A throwaway barrel for a hand dispenser holds 5 mL over 50 mm of piston stroke. Its flange, 24 mm across and 3 mm thick, slides sideways into a groove of the handle, above a seat 20.4 mm wide that is open to the front and should centre the barrel. Two spring heels press on the flange's top with 20 N in all, 4.9 to 9.2 mm to each side and 2.7 mm behind the axis, and should click home. Measured down from the flange's underside, the empty piston's sealing edge stands at 58.8 mm; below its coned face a spike 25 mm long tapers from 2.6 to 1.3 mm. The nozzle must reach 35 mm into an 8 mm vial neck. Piston force is 33 N at worst. Contents are water, alcohols or syrups, and each millilitre is to be marked. 20,000 a year go out with handles, refills on top.

Five millilitres over 50 mm gives a bore of 11.3 mm. Medical polypropylene resists these liquids and is cheap to mould. One polished core forms bore and nozzle, so no joint crosses the piston's path.

The wall is about 1.05 mm. At 33 N the pressure is 0.33 MPa and the hoop stress 0.33 × 5.65 / 1.05 = 1.8 MPa.

The floor lies at 59 mm, 0.2 mm below the piston's edge, and is coned to match its face. The nozzle's bore narrows from 3.2 to 1.0 mm and leaves room for the spike. Outside, the nozzle is 5.8 mm thick below the shoulder and 2.6 mm at its end, with more than 40 mm to enter a neck.

Four ribs under the flange reach to within 0.1 mm of the seat's radius and centre the barrel against its round back. A dish in the flange's top, 0.3 mm deep, catches the spring heels. Shallow ticks, 10 mm apart, mark each millilitre.

The part in CadQuery (millimetres):

```python
"""Tip barrel. Origin under its flange."""

import math

import cadquery as cq

STROKE = 50
SEAT_X = 3
SEAT_R = 10.2
SOCKET_X = 19 + STROKE
BORE, BARREL_R, BARREL_L, NOZZLE_L, TIP_FLANGE_R, TIP_FLANGE_T = 11.3, 6.7, 59, 44, 12, 3
DISH_R, DISH_DEPTH = 9.7, 0.3  # the flange spring's heels click into the flange's dish
THROAT_R = 1.6
FLOOR_CONE = 0.8
PISTON_L = 74.8

r, end, dish = BORE / 2, -BARREL_L - NOZZLE_L, TIP_FLANGE_T - DISH_DEPTH
barrel = (
    cq.Workplane("XY")
    .polyline([
        (dish, r + 0.3), (dish, DISH_R), (TIP_FLANGE_T, DISH_R + 0.5), (TIP_FLANGE_T, TIP_FLANGE_R - 0.5),
        (TIP_FLANGE_T - 0.5, TIP_FLANGE_R), (0, TIP_FLANGE_R), (0, BARREL_R + 0.1), (-BARREL_L - 1, BARREL_R),
        (-BARREL_L - 2.3, 2.9), (end, 1.3), (end, 0.5), (-BARREL_L - FLOOR_CONE, THROAT_R), (-BARREL_L, r),
        (TIP_FLANGE_T - 1, r),
    ])
    .close()
    .revolve(360, (0, 0, 0), (1, 0, 0))
    .edges(cq.selectors.BoxSelector((-BARREL_L - 1.1, -BARREL_R, -BARREL_R), (-BARREL_L - 0.9, BARREL_R, BARREL_R)))
    .fillet(1.5)
)

# Ribs that centre it in the handle's seat
rib = (
    cq.Workplane("XY")
    .polyline([(1, BARREL_R - 0.5), (1, SEAT_R - 0.05), (-1, SEAT_R - 0.1), (-7, BARREL_R - 0.5)])
    .close()
    .extrude(0.5, both=True)
)
for turn in (45, 135, 225, 315):
    barrel = barrel.union(rib.rotate((0, 0, 0), (1, 0, 0), turn))

# Graduation, one tick a millilitre
zero = SOCKET_X - STROKE - PISTON_L - SEAT_X + 0.5
c, s = math.cos(math.radians(22)), math.sin(math.radians(22))
depth = BARREL_R - 0.15
y1, z1 = -depth * c + 0.2 * s, -depth * s - 0.2 * c
y2, z2 = -depth * c - 0.2 * s, -depth * s + 0.2 * c
line = (
    cq.Workplane("YZ", origin=(zero, 0, 0))
    .polyline([(y1, z1), (y2, z2), (y2 - 1, z2), (y1 - 1, z1)])
    .close()
    .extrude(STROKE)
)
ticks = (
    cq.Workplane("XY")
    .transformed(rotate=(21, 0, 0))
    .pushPoints([(zero + k * STROKE / 5, -BARREL_R - 0.4) for k in range(6)])
    .rect(0.4, 1)
    .revolve(25, (0, 0, 0), (1, 0, 0), combine=False)
)

result = barrel.cut(line).cut(ticks)
```
